Laboratory staff hold this pipette for hours, often in wet gloves. We need the soft back of its handle, with a hook that rests on the index finger.

Heights are from the handle's foot, and depths run back from the plunger axis. The hard PP handle is made first:

- Its back wall is only 1.3 mm thick. The outside of that wall lies 11.6 mm back at 20 mm up, 11.9 mm at 45 mm and 12.3 mm at 80 mm.
- Its full-width flanks, about 26 mm across, end 2.4 to 3 mm back, from 15 to 81 mm up.
- A hard skin reaches out over the hook. Its underside is 101.8 mm up at 22.5 mm back.

The thumb can push down with 40 N, and the finger under the hook holds against it. The whole pipette, 229 g, may also hang there. It is steamed at 121 °C for 20 minutes and wiped with 70% ethanol. Yearly need: 10,000.

A wet glove needs a soft surface, and steam rules out anything that could peel. A steam-proof TPE is therefore injected straight onto the PP handle as a second shot and bonds to it. The handle's wall is only 1.3 mm thick, so a mandrel backs it during the shot.

The grip is about 2 to 4 mm thick down the back. At the flanks it ends in a step about 1 to 2 mm deep, flush with the hard surface. A feathered edge would fill badly and lift.

The hook leaves a 19 mm gap behind the handle for the index finger. Its tip turns down about 7 mm, so the pipette cannot slide off when it hangs. Under the hard skin the TPE is about 6 mm thick at 22 mm behind the axis. The finger presses on soft material, and the PP above it stiffens the hook against the 40 N.

The model, in CadQuery:

```python
"""Grip."""

from math import cos, pi, sin
import cadquery as cq

HANDLE_ROWS = [  # back (x, z), front (x, z), half width; the rows fan out into the hook
    ((-14.6, 0), (14.2, 0), 13.2), ((-15.4, 9), (16.3, 9), 13.4), ((-14.7, 20), (19, 20), 13.4), ((-15, 32), (21.3, 32), 13.5),
    ((-15.4, 45), (22.4, 45), 13.6), ((-15.4, 58), (22.8, 58), 13.7), ((-14.8, 70), (22.9, 70), 13.7), ((-14.1, 80), (23, 82), 13.7),
    ((-14.2, 86), (22.8, 93), 13.7), ((-15.2, 90), (18, 104), 13.6), ((-16.8, 92.7), (7, 110), 13.3), ((-19, 94.6), (-7, 110), 12),
    ((-22, 95.8), (-18.5, 106.8), 10.5), ((-26, 96.3), (-27, 103.6), 9.3), ((-30, 95.6), (-33, 99.2), 8.3),
    ((-33, 93), (-36.3, 94.3), 7), ((-34.3, 90.3), (-37, 90.8), 5), ((-35.2, 89.2), (-36.4, 89.3), 2.5)]
FULLNESS = 2.2
ROOM_ROWS = [  # height, back, front, half width
    (3, 10.1, 12.4, 10.1), (20, 10.3, 16.5, 10.3), (32, 10.45, 18.75, 10.45), (45, 10.6, 19.7, 10.6), (86, 11.05, 20.7, 11.05),
    (93, 13, 20.9, 11.2), (97.5, 16, 21, 11.3), (102, 18.8, 21.1, 11.4), (114, 19, 21.3, 11.6)]
GRIP_TOP = [(-2.4, 81), (-4.4, 88.5), (-11.5, 96.3), (-22.5, 101.8), (-33, 99.8), (-40, 96)]
GRIP_FOOT = [(-17, 5.8), (-8.5, 7.3), (-4.2, 9.8), (-3, 15)]


def oval(plane, back, front, half, fullness=(2, 2.5)):
    """An egg-shaped section about the plane's origin; fullness 2 is an ellipse."""
    points = []
    for k in range(24):
        c, s = cos(k * pi / 12), sin(k * pi / 12)
        reach, n = (front, fullness[1]) if c < 0 else (back, fullness[0])
        r = (abs(c) ** n + abs(s) ** n) ** (-1 / n)
        points.append(plane.toWorldCoords((-reach * r * c, -half * r * s)))
    edge = cq.Edge.makeSpline(points, periodic=True, parameters=list(range(25)))
    return cq.Wire.assembleEdges([edge])


def flowing(rows, fullness):
    """A smooth body through sections that each span two points of the side outline."""
    sections = []
    for (x0, z0), (x1, z1), half in rows:
        span = cq.Vector(x1 - x0, 0, z1 - z0)
        middle = cq.Vector((x0 + x1) / 2, 0, (z0 + z1) / 2)
        plane = cq.Plane(middle, span, span.cross(cq.Vector(0, 1, 0)))
        reach = span.Length / 2
        sections.append(oval(plane, reach, reach, half, (fullness, fullness)))
    return cq.Workplane(obj=cq.Solid.makeLoft(sections))


def handle_room(grow=0):
    sections = [
        oval(cq.Plane((0, 0, z - grow / 2), (1, 0, 0), (0, 0, 1)), back + grow, front + grow, half + grow)
        for z, back, front, half in ROOM_ROWS
    ]
    return cq.Workplane(obj=cq.Solid.makeLoft(sections, True))


def grip_zone():
    middle = (
        cq.Workplane("XZ")
        .spline(GRIP_FOOT, tangents=[(1, 0.12), (0, 1)])
        .lineTo(*GRIP_TOP[0])
        .spline(GRIP_TOP[1:], tangents=[(0, 1), (-1, -0.6)], includeCurrent=True)
        .lineTo(GRIP_TOP[-1][0], GRIP_FOOT[0][1])
        .close()
        .val()
    )
    center = cq.Face.makeFromWires(middle).Center()
    drafted = middle.translate(center * -1).scale(1.006).translate(center)
    sections = [drafted.translate(cq.Vector(0, -16, 0)), middle, drafted.translate(cq.Vector(0, 16, 0))]
    return cq.Workplane(obj=cq.Solid.makeLoft(sections, True)).cut(handle_room(1.3))


result = flowing(HANDLE_ROWS, FULLNESS).intersect(grip_zone())
```
